- Job: free a pluggable module from its cage when a moulded tab is pulled, and return under two springs.
- Datum: x from the cage shoulder inward, z from the heat-sink face, y from the centre. Body sides at y ±9.175.
- Cage flaps rest against shoulders at x 18.6, with their tips facing inward. Lift them to the body's sides; at rest nothing stands beyond these.
- Window between the shoulders: z 2.95 to 5.55.
- Side channels: from x -10 inward, z 1.2 to 6.4, inner wall y 8.5, stepping in to 7.7 towards the flaps. Ahead of x -10 the sides are open below z 6.8.
- Stop slots in the ceiling: x 13.2 to 17.0, y 7.7 to 8.3, up to z 7.3. Travel 1.8 outward.
- Springs: 1.4 diameter, axes y ±7.8, z 6.0, pushing inward at x 3.2 with up to 3.75 N each. Their troughs open into the channels: x -3.8 to 5.4, in to y 7.05, z 5.25 to 6.8.
- An optical port, 14.3 wide and z -1.0 to 8.2, fills the nose; the tab sits at x -20 to -14.8.
- Pull 30 N; 200,000 a year.

The port blocks the middle, so the pull has to go round it. I use a U of 0.4 mm stainless 304 strip from a progressive die, with bends of 0.4 inside radius. The bridge passes 0.1 under the port.

Each arm runs at y 9.0, then dips to 8.2 to leave the flap its pocket. Behind the flap's tip a 35 degree ramp climbs to a knob flush with the body side. After 1.8 mm of travel the crest is in front of the shoulder, so the flap is held clear. The knob is 2.4 high, 0.1 inside the window above and below.

Legs 1.7 long rise into the ceiling slots and end the travel. A finger bent inward from each arm takes the spring on its edge. Its relief leaves 4.05 x 0.4 mm of arm, which carries 15 N at 9 MPa from tension alone. But the stop takes 11.25 N of this 3.5 mm above and 0.8 mm inside the middle of that section, and the spring 3.75 N 2.7 mm above and 1.0 mm inside. With no help from the channel walls, that adds 45 and 118 MPa of bending: 172 MPa in all, still under the 205 MPa yield of annealed 304. One 1.6 mm hole in each side lets the tab's plastic key through.

The model, in FreeCAD:

```python
"""Latch slider. A U round the nose with two arms; their knobs lift the cage's flaps, and their fingers take the springs."""

from math import cos, radians, tan
import FreeCAD as App
import Part
from FreeCAD import Vector

WIDTH, HEIGHT, TIP = 18.35, 8.5, 52.4
SIDE = WIDTH / 2
STOP_X = TIP - 4.2
LATCH_X = STOP_X - 29.6  # shoulders for the cage's flaps
PLAY = 0.1
NOSE_X = -14.8
SEAM_Z = 1.2
BAND_Z = 6.8
RIB_H = 0.7
TROUGH_Y = 7.05
STRIP = 0.4
BEND_R = 0.4
ARM_Y, ARM_TOP, PLATE_END, BRIDGE_Z = 9, 6.3, -10.3, -1.5
ARM_Z = SEAM_Z + PLAY
PLATE_TOP = BAND_Z - PLAY
ROOT_X, BRIDGE_END, ROOT_TOP, ROOT_RELIEF, KEY_D, KEY_X, KEY_Z = -18.8, -15.2, 5, 0.2, 1.6, -16.8, 2.6  # the end inside the tab
SLOT_X, SLOT_Z, SLOT_L, SLOT_H, SLOT_W = -12.8, 4.1, 2.4, 1.3, 0.5
FINGER_X, FINGER_W, RELIEF_W, RELIEF_Z = 3.2, 1.8, 0.6, 5.35
ARM_END, DIP_END, DIP_Y, DIP_ANGLE, KNOB_ANGLE = 16.7, 14.6, 8.2, 15, 35
KNOB_Z, KNOB_W, KNOB_END = HEIGHT / 2, 2.4, 20.9
DIP_X = DIP_END - (ARM_Y - DIP_Y) / tan(radians(DIP_ANGLE))
KNOB_X = LATCH_X
CREST_X = KNOB_X + (SIDE - DIP_Y) / tan(radians(KNOB_ANGLE))
LEG_X = ARM_END - 1.7
LEG_TOP = 7.2
MID, FINGER_Z = STRIP / 2, ARM_TOP - STRIP / 2
U_PATH = [Vector(ROOT_X, 0, BRIDGE_Z + MID), Vector(ROOT_X, ARM_Y - MID, BRIDGE_Z + MID), Vector(ROOT_X, ARM_Y - MID, ROOT_TOP)]
ARM_PATH = [
    Vector(PLATE_END, ARM_Y - MID, ARM_Z),
    Vector(DIP_X, ARM_Y - MID, ARM_Z),
    Vector(DIP_END, DIP_Y - MID, ARM_Z),
    Vector(KNOB_X, DIP_Y - MID, ARM_Z),
    Vector(CREST_X, SIDE - MID, ARM_Z),
    Vector(KNOB_END, SIDE - MID, ARM_Z),
]
FINGER_PATH = [Vector(FINGER_X, ARM_Y - MID, RELIEF_Z), Vector(FINGER_X, ARM_Y - MID, FINGER_Z), Vector(FINGER_X, TROUGH_Y + PLAY, FINGER_Z)]


def span(x0, x1, z0, z1, y0=0, y1=WIDTH):
    """A block between its faces."""
    return Part.makeBox(x1 - x0, y1 - y0, z1 - z0, Vector(x0, y0, z0))


def strip(path, axis, width):
    """A bent strip: its outline runs up one side of its middle line and back down the other."""
    edges = []
    first = last = None
    for points in (path, path[::-1]):
        runs = [(b - a).normalize() for a, b in zip(points, points[1:])]
        sides = [axis.cross(run) * MID for run in runs]
        start = points[0] + sides[0]
        if last is None:
            first = start
        else:
            edges.append(Part.LineSegment(last, start).toShape())
        last = start
        for i, corner in enumerate(points[1:-1]):
            half = runs[i].getAngle(runs[i + 1]) / 2
            setback = (BEND_R + MID) * tan(half)
            bend = corner - runs[i] * setback + sides[i]
            bend_end = corner + runs[i + 1] * setback + sides[i + 1]
            inward = (runs[i + 1] - runs[i]).normalize()
            centre = corner + inward * ((BEND_R + MID) / cos(half))
            bend_mid = centre - inward * (bend - centre).Length
            edges.append(Part.LineSegment(last, bend).toShape())
            edges.append(Part.Arc(bend, bend_mid, bend_end).toShape())
            last = bend_end
        end = points[-1] + sides[-1]
        edges.append(Part.LineSegment(last, end).toShape())
        last = end
    edges.append(Part.LineSegment(last, first).toShape())
    return Part.Face(Part.Wire(edges)).extrude(axis * width)


bridge = strip(U_PATH, Vector(1, 0, 0), BRIDGE_END - ROOT_X)
arm = strip(ARM_PATH, Vector(0, 0, 1), LEG_TOP - ARM_Z)
finger = strip(FINGER_PATH, Vector(1, 0, 0), FINGER_W)
key = Part.makeCylinder(KEY_D / 2, WIDTH, Vector(KEY_X, 0, KEY_Z), Vector(0, 1, 0))

half = bridge.multiFuse([
    span(BRIDGE_END, NOSE_X, ROOT_RELIEF, ROOT_TOP, ARM_Y - STRIP, ARM_Y),
    span(NOSE_X, PLATE_END, -RIB_H, PLATE_TOP, ARM_Y - STRIP, ARM_Y),
    arm,
])
for tool in (
    span(SLOT_X, SLOT_X + SLOT_L, SLOT_Z, SLOT_Z + SLOT_W),
    span(SLOT_X + SLOT_L - SLOT_W, SLOT_X + SLOT_L, SLOT_Z, SLOT_Z + SLOT_H),
    span(PLATE_END, LEG_X, ARM_TOP, LEG_TOP),
    span(FINGER_X - RELIEF_W, FINGER_X + FINGER_W + RELIEF_W, RELIEF_Z, ARM_TOP),
    span(ARM_END, KNOB_END, ARM_Z, KNOB_Z - KNOB_W / 2),
    span(ARM_END, KNOB_END, KNOB_Z + KNOB_W / 2, LEG_TOP),
    key,
):
    half = half.cut(tool)
half = half.fuse(finger).removeSplitter()

result = half.fuse(half.mirror(Vector(0, 0, 0), Vector(0, 1, 0))).removeSplitter()
Part.show(result)
```
